- Carries a robot's tool. It is pushed up by hand, half blind, against a steel plate already on the wrist.
- Datum: tool face, z = 0; joint face at z = 86.8. Diameter 241.3 mm, under 9 kg.
- Tool: centring boss 125 mm, up to 8 high; needs an H7 bore 5 deep. On a 200 mm circle: six M16 threads, 33 deep, every 60° from 30°; ten M12, 25.4 deep, every 30° from 15°, except dowel holes 12.035 to 12.060 mm, 19.1 deep, at 45° and 225°.
- Steel plate: recess 125 H7, 9 deep. Fifteen M12 threads, 150 mm circle, every 22.5° from 22.5°; screws come from the tool side, engage 18 mm or more, 56 kN each. A 16 mm dowel at 0° on that circle stands 6 mm out. The plate's rim has a 10 mm notch at 0°.
- 4,900 N, 3,290 Nm bending, 3,160 Nm torsion.
- Indoors, damp. Yearly need: 150.

In steel this shape would weigh 22.4 kg; in aluminium 7075-T6 it weighs 8.0. It is turned from sawn bar, drilled from the tool face and anodised. A 120 mm cavity, 75 mm deep, removes 2.0 kg more than the 51 mm centre hole alone.

The boss is 124.97 mm across and 8 high, 1 mm short of the recess floor. Its 15° lead is 4.5 mm long and finds the recess before the dowel touches. The 3 mm land that follows is short, so that at mid sizes it doesn't bind when tilted. The dowel's slot is 16.04 mm wide but 1 mm longer radially, so it sets only the angle. The 12.7 mm screw holes refuse the dowel, and a rim notch shows 0°.

Screw seats 25 mm deep let M12 x 85 screws engage 23.2 mm. The heads press above the aluminium's yield, so they will bed in and lose some preload.

Behind the 5 mm H7 bore, a 125.5 mm relief to 9 mm clears an 8 mm tool boss.

The part in FreeCAD (millimetres):

```python
"""Tool body. Aluminium half; z = 0 is the tool face, and the notch lies on +x."""

import math
import FreeCAD as App
import Part
from FreeCAD import Vector

OUTER_D = 241.3
BODY_H = 86.8
RIM_CHAMFER = 1
LEAD_IN = 0.5  # chamfer on the edges of the bores
ROOT_R = 0.5  # at the shoulders of the fits
NOTCH_D = 10
NOTCH_L = 16.5  # in each half
FLANGE_PCD = 200
RECESS_D = 125
DOWEL_ANGLES = [45, 225]
M12_ANGLES = [a for a in range(15, 360, 30) if a not in DOWEL_ANGLES]
M16_ANGLES = range(0, 360, 30)
TOOL_M16_ANGLES = M16_ANGLES[1::2]  # the tool is bolted on with six M16 or ten M12
SLIP_D = 12.04  # slip fit for the tool's ISO 8734 dowels of 12: 12.035 to 12.060
DOWEL_HOLE_DEPTH = 19.1
TOOL_RECESS_DEPTH = 5
RELIEF_D, RELIEF_RAMP, RELIEF_DEPTH = 125.5, 1, 9  # behind the tool recess: a tool's boss of 8 doesn't bottom
TOOL_M12_DEPTH, TOOL_M16_DEPTH = 25.4, 33
M12, M16 = 12, 16
PITCH = {M12: 1.75, M16: 2}
TAP_DRILL = {M12: 10.2, M16: 14}
CLEARANCE = {M12: 12.7, M16: 17}
CBORE = {M12: 19.3, M16: 25.5}
TAP_ROOM = 3  # pitches drilled past a blind thread
REAM_DRILL, REAM_ROOM = 11.8, 1.5  # the drilled hole under a reamed one
DRILL_POINT = 140
JOIN_PCD = 150
JOIN_PLACES = 16
PIN_ANGLE, *JOIN_ANGLES = [i * 360 / JOIN_PLACES for i in range(JOIN_PLACES)]
JOIN_CBORE_DEPTH = 25
TAPER = math.tan(math.radians(15))  # of the lead on the boss
BODY_BOSS_D, BODY_BOSS_H = 124.97, 8  # g6, slides into the plate's recess
BODY_BOSS_LEAD = 4.5  # leaves a land too short to wedge when the body is tilted
SLOT_W, SLOT_TRAVEL, SLOT_DEPTH = 16.04, 1, 9  # radial, in the body: the dowel sets only the angle
CAVITY_D, CAVITY_R = 120, 1.6
BODY_CAVITY_DEPTH = 75
CENTRE_D = 51


def ring(pcd, angles, z=0):
    """Places on a bolt circle at height z."""
    return [Vector(pcd / 2 * math.cos(math.radians(a)), pcd / 2 * math.sin(math.radians(a)), z) for a in angles]


def circles(part, *sizes):
    """The circular edges at each (diameter, height)."""
    return [
        e for e in part.Edges
        if isinstance(e.Curve, Part.Circle)
        and any(abs(2 * e.Curve.Radius - d) + abs(e.Curve.Center.z - z) < 0.001 for d, z in sizes)
    ]


def point_length(d):
    return d / 2 / math.tan(math.radians(DRILL_POINT / 2))


def drilled_hole(d, depth):
    """Cutter for a hole that goes up from z = 0."""
    point = Part.makeCone(d / 2, 0, point_length(d), Vector(0, 0, depth))
    return Part.makeCylinder(d / 2, depth).fuse(point)


def reamed_hole(d, depth):
    return drilled_hole(REAM_DRILL, depth + REAM_ROOM).fuse(Part.makeCylinder(d / 2, depth))


def tapped_hole(size, depth):
    return drilled_hole(TAP_DRILL[size], depth + TAP_ROOM * PITCH[size]).fuse(
        Part.makeCylinder(size / 2, depth)
    )


def radial_slot(travel, width, depth, angle):
    """Cutter for a slot that goes up from z = 0, centred on the origin."""
    x, r = travel / 2, width / 2
    outline = Part.Wire([
        Part.LineSegment(Vector(-x, -r, 0), Vector(x, -r, 0)).toShape(),
        Part.Arc(Vector(x, -r, 0), Vector(x + r, 0, 0), Vector(x, r, 0)).toShape(),
        Part.LineSegment(Vector(x, r, 0), Vector(-x, r, 0)).toShape(),
        Part.Arc(Vector(-x, r, 0), Vector(-x - r, 0, 0), Vector(-x, -r, 0)).toShape(),
    ])
    slot = Part.Face(outline).extrude(Vector(0, 0, depth))
    return slot.rotated(Vector(0, 0, 0), Vector(0, 0, 1), angle)


def cut_holes(part, places, hole):
    return part.cut([hole.translated(place) for place in places])


top = BODY_H + BODY_BOSS_H
profile = [Vector(x, 0, z) for x, z in [
    (RECESS_D / 2, 0),
    (OUTER_D / 2, 0),
    (OUTER_D / 2, BODY_H),
    (BODY_BOSS_D / 2, BODY_H),
    (BODY_BOSS_D / 2, top - BODY_BOSS_LEAD),
    (BODY_BOSS_D / 2 - BODY_BOSS_LEAD * TAPER, top),
    (CENTRE_D / 2, top),
    (CENTRE_D / 2, BODY_CAVITY_DEPTH),
    (CAVITY_D / 2, BODY_CAVITY_DEPTH),
    (CAVITY_D / 2, RELIEF_DEPTH),
    (RELIEF_D / 2, RELIEF_DEPTH),
    (RELIEF_D / 2, TOOL_RECESS_DEPTH + RELIEF_RAMP),
    (RECESS_D / 2, TOOL_RECESS_DEPTH),
]]
body = Part.Face(Part.makePolygon(profile + profile[:1])).revolve(Vector(0, 0, 0), Vector(0, 0, 1), 360)
body = body.makeChamfer(RIM_CHAMFER, circles(body, (OUTER_D, 0), (OUTER_D, BODY_H)))
body = body.makeChamfer(LEAD_IN, circles(body, (RECESS_D, 0), (CAVITY_D, RELIEF_DEPTH),
                                         (CENTRE_D, BODY_CAVITY_DEPTH), (CENTRE_D, top)))
body = body.makeFillet(ROOT_R, circles(body, (RELIEF_D, RELIEF_DEPTH), (BODY_BOSS_D, BODY_H)))
body = body.makeFillet(CAVITY_R, circles(body, (CAVITY_D, BODY_CAVITY_DEPTH)))
# To the robot plate
body = cut_holes(body, ring(JOIN_PCD, JOIN_ANGLES), Part.makeCylinder(CLEARANCE[M12] / 2, BODY_H))
body = cut_holes(body, ring(JOIN_PCD, JOIN_ANGLES), Part.makeCylinder(CBORE[M12] / 2, JOIN_CBORE_DEPTH))
body = cut_holes(body, ring(JOIN_PCD, [PIN_ANGLE], BODY_H - SLOT_DEPTH),
                 radial_slot(SLOT_TRAVEL, SLOT_W, SLOT_DEPTH, PIN_ANGLE))
# To the tool
body = cut_holes(body, ring(FLANGE_PCD, TOOL_M16_ANGLES), tapped_hole(M16, TOOL_M16_DEPTH))
body = cut_holes(body, ring(FLANGE_PCD, M12_ANGLES), tapped_hole(M12, TOOL_M12_DEPTH))
body = cut_holes(body, ring(FLANGE_PCD, DOWEL_ANGLES), reamed_hole(SLIP_D, DOWEL_HOLE_DEPTH))
# Alignment notch
body = body.cut(Part.makeCylinder(NOTCH_D / 2, NOTCH_L, Vector(OUTER_D / 2, 0, BODY_H - NOTCH_L)))

result = body
Part.show(result)
```
